- Links a ball nut to a hollow push rod inside a barrel, and keeps both from turning.
- Datum: the front face of the nut's flange, distances toward the load.
- Nut: 63 mm body reaching 66 mm forward; M8 screws through eight holes on a 78 mm circle, at 15 and 45 degrees above and below the horizontal on each side.
- Rod: male M56 x 2 thread, 22 mm long with its relief, then a shoulder of 60 mm diameter.
- Barrel: 95 mm bore with 14 mm keyways at top and bottom, 104 mm across their floors. Grease enters at 49 mm.
- The piston carries two acetal guide bands, 9.8 mm wide and 1.5 thick, two bronze keys, 46 x 13.7 mm, and two bar magnets, 20 x 5 x 4 mm, 20 mm above and below the axis on one side.
- End stop: a ring of 84 x 70 mm in a 90 mm well. The nose must go up to 22 mm into that well.
- Loads: 25 kN either way and 47 N m. 300 a year.

Nut, rod and bands share one axis, so the piston is turned from bar, and the pockets and bolt holes are milled afterwards. 7075-T6 is strong enough for the threads and puts little weight on the bands.

The body is 93.5 mm, so it never touches the barrel; two band grooves near the nut do the guiding. A 63 mm bore, 67 mm deep, takes the nut's body with 1 mm to spare. Then come 23 mm of M56 x 2 thread and a 60 mm pilot, 7 mm deep, which centres the rod.

The last 23 mm are turned down to 86 mm to enter the well and press on the stop. The total length is 97 mm.

The key pockets have floors 42 mm from the axis, which leaves 10.5 mm of wall over the nut for the keys' M4 screws. A 3 mm groove at 49 mm spreads grease to both keys. The magnet pockets open toward the switches, at the shoulder behind the nose.

CAD program (FreeCAD, mm):

```python
"""Piston."""

import math
import FreeCAD as App
import Part
from FreeCAD import Vector

BUFFER_T, BUFFER_GIVE = 20, 12
ROD_SIZE = 60
LEAD_IN = 0.5
TAP_DRILL = {4: 3.3, 6: 5, 8: 6.8, 10: 8.5, 12: 10.2}
BORE = 95  # honed to H8: it guides the piston
SLOT_PITCH = 40
KEYWAY_W, KEYWAY_SPAN = 14, 104  # above and below in the bore
FRONT_T = 38
BOSS_L = 22
NOSE_L = 6
FRONT_L = FRONT_T + BOSS_L + NOSE_L
FRONT_SPIGOT_L = 6
LIP_L = 2
BUSH_L = 35
WIPER_L = 5
WIPER_Z = FRONT_L - LIP_L - WIPER_L
BUSH_Z = WIPER_Z - BUSH_L
NUT_D = 63
NUT_L = 80
NUT_FLANGE_T = 14
NUT_M, NUT_PCD, NUT_ANGLES = 8, 78, (-45, -15, 15, 45, 135, 165, 195, 225)
PISTON_D, PISTON_NOSE_D, PISTON_THREAD_L, PISTON_PILOT_L = 93.5, 86, 23, 7
PISTON_POCKET_L = NUT_L - NUT_FLANGE_T + 1
PISTON_PILOT_Z = PISTON_POCKET_L + PISTON_THREAD_L
PISTON_L = PISTON_PILOT_Z + PISTON_PILOT_L
PISTON_NOSE_Z = PISTON_L - (FRONT_SPIGOT_L + BUSH_Z - BUFFER_T + BUFFER_GIVE + 1)  # the shoulder stays 1 mm short of the well's mouth
NUT_TAP, NUT_DRILL = 19, 23
BAND_D = BORE - 0.15
BAND_T = 1.5
BAND_GROOVE_W = 10
BAND_Z = (2, 14)
BAND_SEAT_D = BAND_D - 2 * BAND_T
GUIDE_W, GUIDE_L, GUIDE_R, GUIDE_Z, GUIDE_FLOOR, GUIDE_PLAY = KEYWAY_W - 0.3, 46, 3.5, 49, 42, 0.1  # 1.3 MPa on the flanks at the rated torque, 19 N m
GUIDE_H = KEYWAY_SPAN / 2 - 0.4 - GUIDE_FLOOR
GUIDE_M = 4
GUIDE_SCREW_PITCH = 24
LUBE_W, LUBE_D = 3, 89  # a groove round the piston and across both keys; it stands under the barrel's nipple with the rod retracted
MAGNET_L = 20
MAGNET_W = 5
MAGNET_FLOOR = 36.5
MAGNET_PLAY = 0.1
MAGNET_Z = PISTON_NOSE_Z - MAGNET_L / 2
ROD_REAR_M = 56


def ring_of(pcd, angles):
    return [Vector(pcd / 2 * math.cos(math.radians(a)), pcd / 2 * math.sin(math.radians(a)), 0) for a in angles]


NUT_HOLES = ring_of(NUT_PCD, NUT_ANGLES)
GUIDE_HOLES = [Vector(0, GUIDE_FLOOR, GUIDE_Z + side * GUIDE_SCREW_PITCH / 2) for side in (1, -1)]
MAGNET_SEATS = [Vector(-MAGNET_FLOOR, side * SLOT_PITCH / 2, MAGNET_Z) for side in (1, -1)]


def chamfered(*corners):
    """A half section as (radius, z) points; a third number chamfers that corner."""
    points = []
    for k, (r, z, *size) in enumerate(corners):
        for other in (corners[k - 1], corners[(k + 1) % len(corners)]) if size else ():
            share = size[0] / math.dist((r, z), other[:2])
            points.append((r + (other[0] - r) * share, z + (other[1] - z) * share))
        if not size:
            points.append((r, z))
    return points


def half_section(points):
    corners = [Vector(r, 0, z) for r, z in points]
    return Part.Face(Part.makePolygon(corners + corners[:1]))


def holes(places, direction, d, depth):
    """Flat-bottomed holes, as solids to cut."""
    return [Part.makeCylinder(d / 2, depth, place, direction) for place in places]


def groove(r, floor, z, width):
    """Corners of a turned groove, from z onward."""
    return [(r, z), (floor, z), (floor, z + width), (r, z + width)]


def piston_section():
    outside, nose = PISTON_D / 2, PISTON_NOSE_D / 2
    grooves = [p for z in BAND_Z for p in groove(outside, BAND_SEAT_D / 2, z, BAND_GROOVE_W)] + groove(outside, LUBE_D / 2, GUIDE_Z - LUBE_W / 2, LUBE_W)
    return chamfered((NUT_D / 2, 0, LEAD_IN), (outside, 0, LEAD_IN), *grooves, (outside, PISTON_NOSE_Z, LEAD_IN), (nose, PISTON_NOSE_Z), (nose, PISTON_L, LEAD_IN),
                     (ROD_SIZE / 2, PISTON_L, LEAD_IN), (ROD_SIZE / 2, PISTON_PILOT_Z), (ROD_REAR_M / 2, PISTON_PILOT_Z), (ROD_REAR_M / 2, PISTON_POCKET_L), (NUT_D / 2, PISTON_POCKET_L))


def guide_seat():
    """The pocket for the upper key."""
    width, length = GUIDE_W + GUIDE_PLAY, GUIDE_L + GUIDE_PLAY
    box = Part.makeBox(width, GUIDE_H, length, Vector(-width / 2, GUIDE_FLOOR, GUIDE_Z - length / 2))
    return box.makeFillet(GUIDE_R, [e for e in box.Edges if abs(e.Length - GUIDE_H) < 1e-6])


def magnet_seat(centre):
    """A slot along the cylinder, from its floor out toward -X."""
    r = (MAGNET_W + MAGNET_PLAY) / 2
    across, end, tip = Vector(0, r, 0), Vector(0, 0, MAGNET_L / 2), Vector(0, 0, MAGNET_L / 2 + r)
    outline = Part.Wire([
        Part.LineSegment(centre + across - end, centre + across + end).toShape(),
        Part.Arc(centre + across + end, centre + tip, centre - across + end).toShape(),
        Part.LineSegment(centre - across + end, centre - across - end).toShape(),
        Part.Arc(centre - across - end, centre - tip, centre + across - end).toShape(),
    ])
    return Part.Face(outline).extrude(Vector(MAGNET_FLOOR - PISTON_D / 2, 0, 0))


piston = half_section(piston_section()).revolve(Vector(0, 0, 0), Vector(0, 0, 1), 360)
piston = piston.cut(holes(NUT_HOLES, Vector(0, 0, 1), TAP_DRILL[NUT_M], NUT_DRILL))
piston = piston.cut(holes(NUT_HOLES, Vector(0, 0, 1), NUT_M, NUT_TAP))
for turn in (0, 180):
    for tool in [guide_seat()] + holes(GUIDE_HOLES, Vector(0, -1, 0), GUIDE_M, GUIDE_FLOOR / 2):
        piston = piston.cut(tool.rotated(Vector(0, 0, 0), Vector(0, 0, 1), turn))
piston = piston.cut([magnet_seat(centre) for centre in MAGNET_SEATS])

result = piston
Part.show(result)
```
